Battery door under a toy quadcopter, opened by hand without tools and never loose. Datum: hinge axis, y toward the tail, z up.
- Covers a bay 26.4 mm wide, from y 10.5 to 67.8, whose mouth is at z 0.5.
- Hinges in two saddles, 1.6 mm wide at x ±9.1, with slots 2.7 mm wide that are open below.
- Between them a sprung hook, 6 mm wide, keeps the hinge in. Its barb passes 0.3 mm beyond the axis, just under z −1.2, and it may bend only 0.8 mm during fitting.
- Latches over an edge at y 67.8, z 1.7. The bay's roof is at z 10.7; a window in it for the latch, 10.2 mm wide from y 59.8 to 69.4, gives free height to z 12.5.
- Swings past 180°.
- Holds about 4 N from a swollen cell or a hard landing.
- Scrapes the floor in bad landings, which must not open it. Nothing below z −8.
- 100,000 a year; no side cores.

A latch used at every battery change needs a springy, fairly stiff plastic, so the door is injection moulded in ABS with a 1 mm plate.

The latch is a hairpin, 9 mm wide and 1.4 mm thick, that stands about 12 mm up into the bay. Both legs bend, which keeps the strain low for its 0.8 mm of bite. The finger tab meets the plate after 1.9 mm, before the hairpin is overbent.

Two skids, 2.4 mm high, stiffen the plate. The tab lies between them and 0.4 mm less deep, so the floor meets the skids first.

The hinge is a 2.4 mm bar moulded on two arms. The barb would have to move 1.5 mm to pass a full round bar. A flat 0.7 mm deep on the bar's front cuts that to the 0.8 mm allowed. The mould parts at the bar's axis, so no side core is needed.

CAD program (build123d, mm):

```python
"""Door. The origin is not the brief's datum: here the hinge axis lies at y -21.8, z -21.5. The axes point the same way."""

import math
from build123d import *

DRAFT = 0.6
LEAD_IN = 0.3  # the chamfer on the ends of the hinge bar
END_GAP = 0.2
CELL_Y = -18
BAY_W = 26.2
BAY_FRONT = CELL_Y - 0.3
BAY_BACK = 46
BAY_MOUTH = -21
STRAP_L = 7
DOOR_T, DOOR_LAP, NECK_T, NECK_W, SKID_X, SKID_T, SKID_H = 1, 1, 1.3, 16, 9.6, 1, 2.4
HINGE_Y = -21.8
HINGE_D = 2.4
HINGE_PLAY = 0.15
SADDLE_W = 1.6
HINGE_Z = BAY_MOUTH - DOOR_T / 2
SADDLE_X = NECK_W / 2 + 2 * HINGE_PLAY + SADDLE_W / 2
HOOK_W = 6
HOOK_SNAP = 0.8
HOOK_BARB = HINGE_D / 2 + 2 * HINGE_PLAY  # it reaches past the bar's axis wherever the bar lies in its saddles
HOOK_ROOM, BAR_FLAT = HOOK_W + 1, HOOK_BARB - HOOK_SNAP
LATCH_W, LATCH_T, LATCH_TOP, LATCH_BITE, CATCH_Z = 9, 1.4, -9.5, 0.8, BAY_MOUTH + 1.2
LATCH_ROOT = BAY_BACK - 7.5
TAB_W = 15
TAB_H = 2
TAB_TRAVEL = 1.9
LOW = (Align.CENTER, Align.CENTER, Align.MIN)


def tan(angle):
    return math.tan(math.radians(angle))


def both_sides(half):
    """A closed outline from its half at +x."""
    return [*half, *((-x, y) for x, y in half[::-1] if x)]


def block(width, y0, y1, tip, root, draft=DRAFT):
    """A block about x = 0 that has these sizes at its tip and widens by the draft toward its root."""
    rims = [Wire.make_polygon([(x, y, z) for x, y in both_sides([(width / 2 + g, y0 - g), (width / 2 + g, y1 + g)])])
            for z, g in ((tip, 0), (root, abs(root - tip) * tan(draft)))]
    return Solid.make_loft(rims, ruled=True)


def latch_sides():
    """The drafted slab that the latch lies in."""
    return block(LATCH_W, BAY_BACK - 10, BAY_BACK + 4, LATCH_TOP + 1, BAY_MOUTH - 4)


# a plate on two skids, which stiffen it and shield the latch's tab; two arms carry its hinge bar; the hairpin latch's tab stops on the plate before it is overbent
half, under, front, root = BAY_W / 2 + DOOR_LAP, BAY_MOUTH - DOOR_T, BAY_FRONT + STRAP_L - DOOR_LAP, LATCH_ROOT
rear, knee, tip, hook, crown = BAY_BACK + DOOR_LAP, BAY_BACK - 0.3, under - TAB_H, CATCH_Z + END_GAP, LATCH_TOP - LATCH_T
with BuildPart() as latch:
    with BuildSketch(Plane.YZ) as hairpin:
        Polygon((root, under), (root + LATCH_T, under), (root + 0.7 + LATCH_T, crown), (knee - 2 - LATCH_T, crown), (knee - LATCH_T, BAY_MOUTH), (knee - LATCH_T, tip), (knee, tip),
                (knee, hook), (BAY_BACK + LATCH_BITE, hook), (BAY_BACK + LATCH_BITE, hook + 0.5), (knee - 0.7, hook + 3.4), (knee - 2.15, LATCH_TOP), (root + 0.75, LATCH_TOP), align=None)
        fillet(hairpin.vertices().group_by(Axis.Y)[-1], 1.4)
        fillet(hairpin.vertices().filter_by_position(Axis.Y, crown - 0.01, crown + 0.01), 0.6)
    extrude(amount=LATCH_W, both=True)
    add(latch_sides(), mode=Mode.INTERSECT)
    with Locations((0, knee - LATCH_T / 2, tip)):
        Box(TAB_W, LATCH_T, BAY_MOUTH - END_GAP - tip, align=LOW)
with BuildPart() as neck:
    with BuildSketch(Plane.YZ):
        top = BAY_MOUTH - 0.3
        Polygon((HINGE_Y, top - NECK_T), (front, top - NECK_T), (front + 5, under), (front + 5, top), (HINGE_Y, top), align=None)
    extrude(amount=NECK_W / 2, both=True)
    with Locations((0, HINGE_Y, HINGE_Z)):
        Box(HOOK_ROOM, 10, 2 * HINGE_D, mode=Mode.SUBTRACT)  # the shell's hook passes here
with BuildPart() as bar:
    with Locations((0, HINGE_Y, HINGE_Z)):
        Cylinder(HINGE_D / 2, 2 * SADDLE_X + SADDLE_W + 1, rotation=(0, 90, 0))
    chamfer(bar.edges().filter_by(GeomType.CIRCLE), LEAD_IN)
    with Locations((0, HINGE_Y - HINGE_D / 2, HINGE_Z)):  # a flat on its front lets the hook's barb by as the door is snapped on
        Box(HOOK_ROOM, 2 * BAR_FLAT, HINGE_D, mode=Mode.SUBTRACT)
with BuildPart() as skid:
    with BuildSketch(Plane.YZ) as runner:
        Polygon((front + 1, under), (front + 12, under - SKID_H), (rear - 1.5, under - SKID_H), (rear, under), align=None)
        fillet(runner.vertices().group_by(Axis.Y)[0], 1.5)
    extrude(amount=SKID_T / 2, both=True)
with BuildPart() as door:
    with BuildSketch(Plane.XY.offset(under)) as plate:
        with Locations((0, front)):
            Rectangle(2 * half, rear - front, align=(Align.CENTER, Align.MIN))
        fillet(plate.vertices(), 1.5)
        for width, y in ((LATCH_W + 2.2, root + LATCH_T), (TAB_W + 2.2, knee - LATCH_T - TAB_TRAVEL)):
            with Locations((0, y)):
                Rectangle(width, 10, align=(Align.CENTER, Align.MIN), mode=Mode.SUBTRACT)
    extrude(amount=DOOR_T)
    add([neck.part, bar.part, latch.part])
    with GridLocations(2 * SKID_X, 0, 2, 1):
        add(skid.part)

result = door.part
```
